We need an end plug for the landing skids of a farm drone. The skid is an aluminium tube, 15 mm outside and 13 mm bore, cut square, lying with its axis 13 mm above the ground. A rubber ring, 25 mm outside and 3 mm thick, is stretched over the tube flush with its end, with a foam sleeve behind it.

The plug covers the cut edge and keeps the ring from creeping off when the skid is dragged over grass or a trailer bed. It will be glued in. Water gets into the tube through rivet holes and has to get out again. It sits in sun, mud and spray, and must not touch the ground before the rubber does. Four per aircraft makes 800 a year.

This is a small round part with hardly any load, so I turn it from ASA bar. ASA stands sunlight, and 800 simple parts a year do not call for a mould.

The shank is 12.7 mm across and 10 mm long, which leaves 0.15 mm for adhesive all round in the 13 mm bore. A 0.5 mm chamfer leads it in without scraping the glue off.

The head is 17 mm across and 2 mm thick. It covers the tube's cut edge and stands 1 mm proud of the tube all round, enough to stop the rubber ring. Its radius of 8.5 mm stays 4.5 mm above the ground, so the 25 mm ring touches first. The outer edge is chamfered so that it does not catch on grass.

A 5 mm hole runs right through to let water out of the tube. It lies on the axis, so the last 4 mm of depth drains only when the skid is tipped.

The part in FreeCAD (millimetres):

```python
"""Skid plug."""

import FreeCAD as App
import Part
from FreeCAD import Vector

BOND = 0.15  # glue line
LEAD_IN = 0.5
TUBE_D = 15
TUBE_WALL = 1
PLUG_D, PLUG_HEAD, PLUG_L, PLUG_DRAIN = 17, 2, 10, 5


def turned(*corners):
    """A body of revolution about Z, from corners (radius, height)."""
    points = [Vector(r, 0, z) for r, z in corners]
    face = Part.Face(Part.makePolygon(points + points[:1]))
    return face.revolve(Vector(0, 0, 0), Vector(0, 0, 1), 360)


def plug_profile():
    r = TUBE_D / 2 - TUBE_WALL - BOND
    return [(r - LEAD_IN, -PLUG_L), (r, LEAD_IN - PLUG_L), (r, 0), (PLUG_D / 2, 0), (PLUG_D / 2, PLUG_HEAD - LEAD_IN), (PLUG_D / 2 - LEAD_IN, PLUG_HEAD)]


result = turned((PLUG_DRAIN / 2, -PLUG_L), *plug_profile(), (PLUG_DRAIN / 2, PLUG_HEAD))
Part.show(result)
```
